Ground crew change the line spool of a delivery aircraft's winch by hand between flights, and this shaft carries it overhung. Measured from the spool's middle, two 8 mm bore bearings, 5 mm wide and with inner rings 10.6 mm across, are centred at 24.4 and 47.6 mm, and a belt pulley with an 8 mm bore and a set screw at 66.5 mm ends at 70 mm. The spool is 36 mm long, with an 8.1 mm bore and a slot of 18 x 3.2 mm right through it. The line pulls with up to 135 N, anywhere within 15 mm of the spool's middle, and the drive gives 2.3 N m at most. It must not be possible to secure a spool that isn't engaged. Rain can reach it; 100 are needed a year.

The bores settle an 8 mm shaft. I turn it from 303 stainless, which resists rain and cuts well. At the nearer bearing 135 N x 39.4 mm gives 5.3 N m on 50 mm³: 106 MPa, about half the yield.

A 12 mm collar, 3.9 mm wide, separates spool and bearing. Its bearing side is chamfered to 10.4 mm, so it touches only the inner ring.

A 3 mm cross hole, 10 mm outboard of the spool's middle, takes a spring pin that drives the slot. At 2.3 N m each side of the pin carries about 290 N in shear. Beyond the spool the shaft ends in 14 mm of M6 thread for a hand nut. A spool that hasn't found the pin stops on it and covers the whole thread, so the nut can't start.

At the pulley's end a flat, 0.5 mm deep and 8 mm long, seats the set screw.

CAD program (CadQuery, mm):

```python
"""Spool shaft."""

import cadquery as cq

SPOOL_W = 30
SPOOL_FLANGE = 3
BEARING_688 = (8, 16, 5)
WINCH_X = (23, 44)
WINCH_T = 5
BEARING_FLANGE = (18, 1.1)
SPOOL_END = SPOOL_W / 2 + SPOOL_FLANGE
WINCH_FACE = WINCH_X[1] + WINCH_T
PULLEY_X = WINCH_FACE + 2


def turned(profile):
    """A half section of (diameter, z) points, revolved about Z."""
    return cq.Workplane("XZ").polyline([(d / 2, z) for d, z in profile]).close().revolve(360, (0, 0), (0, 1))


DRIVE_PIN = (3, 16)
DRIVE_PIN_Z = 8 - SPOOL_END
COLLAR_END, SPINDLE_END, SPINDLE_THREAD = WINCH_X[0] - BEARING_FLANGE[1], PULLEY_X + 19, 14
SPINDLE_FLAT = (PULLEY_X + 11, 3.5)
SPINDLE_NOSE = [(4.8, -SPOOL_END - SPINDLE_THREAD), (6, 0.6 - SPOOL_END - SPINDLE_THREAD), (6, 1 - SPOOL_END), (4.6, 1 - SPOOL_END), (4.6, 3 - SPOOL_END),
                (7.2, 3 - SPOOL_END), (BEARING_688[0], 3.4 - SPOOL_END), (BEARING_688[0], SPOOL_END), (12, SPOOL_END)]
SPINDLE_TAIL = [(7.2, SPINDLE_END), (BEARING_688[0], SPINDLE_END - 0.4), (BEARING_688[0], COLLAR_END), (10.4, COLLAR_END), (12, COLLAR_END - 0.8)]

flat = cq.Workplane("XY", origin=(SPINDLE_FLAT[1], -6, SPINDLE_FLAT[0])).box(
    6 - SPINDLE_FLAT[1], 12, SPINDLE_END - SPINDLE_FLAT[0], centered=False
)
pin_hole = cq.Workplane("YZ", origin=(0, 0, DRIVE_PIN_Z)).circle(DRIVE_PIN[0] / 2).extrude(6, both=True)

shaft = (
    turned([(0, SPINDLE_NOSE[0][1]), *SPINDLE_NOSE, *SPINDLE_TAIL[::-1], (0, SPINDLE_END)])
    .cut(flat)
    .cut(pin_hole)
)

result = shaft
```
